A steel mould for road-material cylinders opens in two halves, and we need the leaf for its two hinges. Each hinge has two leaves on one half and one between them on the other, all alike.

Measured from the mould's axis, the wall's outside is at 82 mm and the hinge pin's axis at 91 mm, in the plane where the halves meet. The pin is 5.94 mm thick and has 24.9 mm of length for the three leaves, which need 0.25 mm of play between them. The other half's wall swings past 9 mm from the pin's axis.

Each hammer blow pulls a hinge apart with up to 2.7 kN, and the middle leaf takes all of it. The mould is washed daily. That makes 240 leaves a year.

Three leaves and two gaps of 0.25 mm must fit on 24.9 mm of pin. Leaves of 8 mm make 24.5 mm. They are laser-cut from S235 plate, welded to the mould halves and zinc plated with them.

The eye has a radius of 7 mm, so it stays 2 mm clear of the other half's wall as the mould opens. Round the 6 mm hole that leaves 4 mm of metal a side: 2,700 / (2 x 4 x 8) = 42 MPa in the middle leaf.

The foot is cut to the wall's 82 mm radius and lies on it for about 44 mm, which gives the weld a long root against the repeated pull. From the eye the back slopes down to a toe 5 mm high.

The hole is reamed after welding, in line with the others on the shut mould, because welding would pull finished holes out of line.

CAD program (build123d, mm):

```python
"""Hinge leaf. About the mould's axis; the pin stands on +x, and the foot lies on the wall toward +y."""

import math
from build123d import *

DOWN = (0, 0, -1)
CUT = Mode.SUBTRACT
MOULD_BORE = 152
MOULD_WALL = 6
MOULD_R = MOULD_BORE / 2 + MOULD_WALL
LEAF_T = 8
LEAF_EYE_R = 7
LEAF_PIN_R = 91
LEAF_FOOT = (3, 32)
LEAF_TOE = 5
PIN_D = 6


def polar(r, angle):
    return r * math.cos(math.radians(angle)), r * math.sin(math.radians(angle))


def facing(origin, way, x=None):
    """A place whose z points that way."""
    return Plane(origin, x_dir=x, z_dir=way).location


def outline(points):
    """A closed sketch; a third number rounds that corner."""
    with BuildSketch() as sketch:
        Polygon(*[p[:2] for p in points], align=None)
        for x, y, radius in (p for p in points if len(p) == 3):
            fillet(sketch.vertices().sort_by_distance((x, y, 0))[0], radius)
    return sketch.sketch


def turned(profile, place=Location(), mode=Mode.ADD):
    """Revolves a profile of (radius, z) about the z of a place."""
    revolve(place * (Plane.XZ * outline(profile)), Axis.Z.located(place), mode=mode)


def drilled(at, along, d, depth, **more):
    return {"at": at, "along": along, "d": d, "depth": depth, **more}


def reamed(at, along, d, depth):
    return drilled(at, along, round(d - 0.2, 1), depth, ream=d)


def drill(holes):
    """Cuts drilled, reamed and tapped holes, with the drill's point."""
    for hole in holes:
        r, depth = hole.get("ream", hole["d"]) / 2, hole["depth"]
        mouth = [(hole["tap"] / 2, 0), (hole["tap"] / 2, hole["tap_depth"]), (r, hole["tap_depth"])] if "tap" in hole else [(r, 0)]
        if "countersink" in hole:
            mouth = [(hole["countersink"] / 2, 0), (r, hole["countersink"] / 2 - r)]
        turned([(0, 0), *mouth, (r, depth), (0, depth + 0.6 * r)], facing(hole["at"], hole["along"]), CUT)


LEAF_HOLES = [reamed((LEAF_PIN_R, 0, LEAF_T), DOWN, PIN_D, LEAF_T + 2)]

toe = polar(MOULD_R + LEAF_TOE, LEAF_FOOT[1])
flank = Vector(toe) - Vector(LEAF_PIN_R, 0)
x, y = polar(LEAF_EYE_R, math.degrees(math.atan2(flank.Y, flank.X) - math.acos(LEAF_EYE_R / flank.length)))
with BuildPart() as p:
    with BuildSketch():
        add(outline([(LEAF_PIN_R - LEAF_EYE_R, 0), (LEAF_PIN_R + x, y), toe, polar(MOULD_R - 2, LEAF_FOOT[1]), polar(MOULD_R - 2, LEAF_FOOT[0])]))
        with Locations((LEAF_PIN_R, 0)):
            Circle(LEAF_EYE_R)
        Circle(MOULD_R, mode=CUT)
    extrude(amount=LEAF_T)
    drill(LEAF_HOLES)

result = p.part
```
